This bracket joins the beam of a sprue picker to the shaft that swings it.

Datum: the shaft's axis and its shoulder; outward runs along the beam.
- Shaft 30 in diameter, 55 long from the shoulder, with a key 8 wide and 40 long that stands 3 proud on its underside. An end washer clamps the hub.
- Two 16 mm guide shafts, 85 to each side, begin 30 out. Their ends are tapped M8.
- Two beam covers lie against the sides at 110 from the axis. Their M6 screws sit 33 out and 3 inboard, 16.5 above and below centre. The covers are 47 high inside.
- A stop that slides on one guide must be halted 67 out.
- The column's face is 15 inboard of the shoulder, and the bearing cover on it comes to 10.5.
- Bending up to 245 N m, torque up to 130 N m.
- 600 a year.

A thick hub with two wide wings is a natural sand casting, here in A356, parted level with the shaft. Hub and guide seats are bored in one set-up, since any error between them tilts the whole beam.

The hub is 66 in diameter and 56 long, 1 mm more than the shaft, so the washer bears on it. On the 40 mm key, with 32 mm of straight flank standing 3 proud, 130 N m gives about 90 MPa.

The wings are 45 high and enter the covers with 1 mm to spare above and below. Pockets from both sides leave a 10 mm web between ribs.

Each guide sits 37 mm deep, from 30 to 67 out. The seat needs that length to hold the guide straight, and the 30 mm boss round it ends exactly where the sliding stop must halt. M8 screws from the inboard side draw the guides in; their heads are sunk, so the 9 mm of wing inboard of the shoulder ends 1.5 short of the bearing cover's face.

CAD program (build123d, mm):

```python
"""Root bracket. The shaft's axis is the x axis, its shoulder is at x = -60, and outward is -x."""

from functools import cache
from build123d import *

PX = (1, 0, 0)
NX = (-1, 0, 0)
PY = (0, 1, 0)
NY = (0, -1, 0)
PITCH = {3: 0.5, 4: 0.7, 5: 0.8, 6: 1, 8: 1.25, 10: 1.5, 12: 1.75, 16: 2}
CLEAR = {3: 3.4, 4: 4.5, 5: 5.5, 6: 6.6, 8: 9, 10: 11}
SINK = {4: 8, 5: 10, 6: 11, 8: 14}  # counterbores for socket heads
LEAD = 0.5  # lead-in chamfer
DRAFT, STOCK = 1.2, 2  # castings: draft angle, machining stock
SHAFT_KEY = (8, 7, 40)
SHAFT_D = 30
HUB_X, HUB_D = (-116, -60), 66
HUB_KEYWAY = 3.3
BEAM_X = (-617, -51)
BEAM_SEAT_Y = 110
BEAM_SCREW_X = (-607, -93, -57)
BEAM_SCREW_Z = 16.5
GUIDE_D, GUIDE_Y, GUIDE_X = 16, 85, (-608, -90)
WING_X, WING_H, WING_SCREW_X = -112, 45, -70
GUIDE_BOSS_X, GUIDE_BOSS_D = -127, 30  # the guides' bosses halt the sliding stop


def facing(point, way, x=None):
    """A place whose z axis points that way."""
    return Plane(origin=point, x_dir=x, z_dir=way).location


def outline(plane, *points):
    """A closed outline on a plane; a third number rounds that corner."""
    if sum(a[0] * b[1] - a[1] * b[0] for a, b in zip(points, points[1:] + points[:1])) < 0:
        points = points[::-1]
    with BuildSketch() as sketch:
        with BuildLine():
            Polyline(*(p[:2] for p in points), close=True)
        make_face()
        for p in points:
            if len(p) > 2:
                fillet(sketch.vertices().sort_by_distance((*p[:2], 0))[0], p[2])
    return plane * sketch.sketch.face()


def panel(plane, u, v, radius=0):
    """A rectangle from u[0] to u[1] and from v[0] to v[1]."""
    corner = (radius,) if radius else ()
    return outline(plane, (u[0], v[0], *corner), (u[1], v[0], *corner), (u[1], v[1], *corner), (u[0], v[1], *corner))


def front(y=0):
    """The plane at that y, with x across and z up; it faces -y."""
    return Plane.XZ.offset(-y)


def level(z=0):
    return Plane.XY.offset(z)


def inside_corners(part):
    """The sharp inside edges of a casting, where its pattern gets a fillet."""
    beside = {}
    for face in part.faces():
        for edge in face.edges():
            beside.setdefault(edge, []).append(face)
    found = []
    for edge, faces in beside.items():
        if len(faces) == 2 and edge.length > 0.01:
            a, b = (face.normal_at(edge @ 0.5) for face in faces)
            if a.dot(b) < 0.9 and part.is_inside(edge @ 0.5 + (a - b).normalized() * 0.3):
                found.append(edge)
    return found


class Block(BasePartObject):
    """A box between two values on each axis."""

    def __init__(self, x, y, z, mode=Mode.ADD):
        corner = Plane((min(x), min(y), min(z)))
        super().__init__(Solid.make_box(*(abs(b - a) for a, b in (x, y, z)), corner), mode=mode)


class Drilled(BasePartObject):
    """A stepped hole down from the current place. Each step is (diameter, depth); a blind one ends in the drill's point."""

    def __init__(self, *steps, point=False, lead=0, above=0):
        r = steps[0][0] / 2
        points = [(0, above), (r + lead, above)] + [(r + lead, 0), (r, -lead)][not above :] * bool(lead)
        for (d, depth), after in zip(steps, [*steps[1:], None]):
            points += [(d / 2, -depth)] + ([(after[0] / 2, -depth)] if after else [(0, -depth - 0.18 * d * point)])
        super().__init__(Solid.revolve(outline(Plane.XZ, *points), 360, Axis.Z), mode=Mode.SUBTRACT)


class Tapped(Drilled):
    """A tapped hole at its major diameter; under a blind thread the core runs on for three pitches."""

    def __init__(self, d, depth, through=False, pitch=None, above=0):
        pitch = pitch or PITCH[d]
        core = [] if through else [(round(d - pitch + 0.01, 1), depth + 3 * pitch)]
        super().__init__((d, depth), *core, point=not through, above=above)


def at_front(y, points):
    return [facing((x, y, z), NY) for x, z in points]


def at_back(y, points):
    return [facing((x, y, z), PY) for x, z in points]


def at_left(x, points):
    return [facing((x, y, z), NX) for y, z in points]


def at_right(x, points):
    return [facing((x, y, z), PX) for y, z in points]


def span(centre, size):
    return centre - size / 2, centre + size / 2


GUIDES = [(-GUIDE_Y, 0), (GUIDE_Y, 0)]


@cache
def root_body():
    """The root bracket as moulded, parted level with the swing axis."""
    x0, x1, y = WING_X, BEAM_X[1] + STOCK, BEAM_SEAT_Y + STOCK
    with BuildPart() as root:
        half = [(x0, y, 3), (x1, y, 3), (x1, 66, 5), (HUB_X[1] - 4, 50, 10)]
        extrude(outline(level(), *half, *((p[0], -p[1], p[2]) for p in half[::-1])), WING_H / 2, both=True, taper=DRAFT)
        for s in (-1, 1):
            for way in (-1, 1):  # pockets leave a web and two ribs
                pocket = panel(level(way * (WING_H / 2 + 1)), (x0 + 9, HUB_X[1] - 13), sorted((s * 38, s * 68)), 7)
                extrude(-pocket if way > 0 else pocket, WING_H / 2 - 4, taper=5, mode=Mode.SUBTRACT)
        fillet([e for e in root.edges() if abs(abs(e.center().Z) - 5) < 0.01], 3)
        revolve(outline(level(), (HUB_X[0] - STOCK - 2, 0), (HUB_X[1] + STOCK + 2, 0), (HUB_X[1] + STOCK, HUB_D / 2, 4), (HUB_X[0] - STOCK, HUB_D / 2, 4)), Axis.X)
        boss = outline(front(), (GUIDE_BOSS_X - STOCK - 1, 0), (x0 + 2, 0), (x0 + 2, GUIDE_BOSS_D / 2), (GUIDE_BOSS_X - STOCK, GUIDE_BOSS_D / 2, 1.5))
        with Locations([(0, *at) for at in GUIDES]):
            add(Solid.revolve(boss, 360, Axis.X))
        fillet(inside_corners(root.part), 2)
    return root.part


@cache
def make_root_bracket():
    with BuildPart() as root:
        add(root_body())
        Block((GUIDE_BOSS_X, BEAM_X[1]), span(0, 2 * BEAM_SEAT_Y), (-50, 50), mode=Mode.INTERSECT)
        for x in ((GUIDE_BOSS_X, HUB_X[0]), (HUB_X[1], 0)):
            Block(x, span(0, HUB_D + 10), (-50, 50), mode=Mode.SUBTRACT)
        with Locations(facing((HUB_X[1], 0, 0), PX)):
            Drilled((SHAFT_D, 60), lead=1)
        Block(HUB_X, span(0, SHAFT_KEY[0]), (-SHAFT_D / 2 - HUB_KEYWAY, 0), mode=Mode.SUBTRACT)  # keyway
        with Locations(at_left(GUIDE_BOSS_X, GUIDES)):
            Drilled((GUIDE_D, GUIDE_X[1] - GUIDE_BOSS_X), lead=LEAD)
        with Locations(at_right(BEAM_X[1], GUIDES)):
            Drilled((SINK[8], BEAM_X[1] - WING_SCREW_X), (CLEAR[8], BEAM_X[1] - GUIDE_X[1] + 1))
        screws = [(x, z) for x in BEAM_SCREW_X[1:] for z in (-BEAM_SCREW_Z, BEAM_SCREW_Z)]
        with Locations(at_front(-BEAM_SEAT_Y, screws) + at_back(BEAM_SEAT_Y, screws)):
            Tapped(6, 14)
    return root.part


result = make_root_bracket()
```
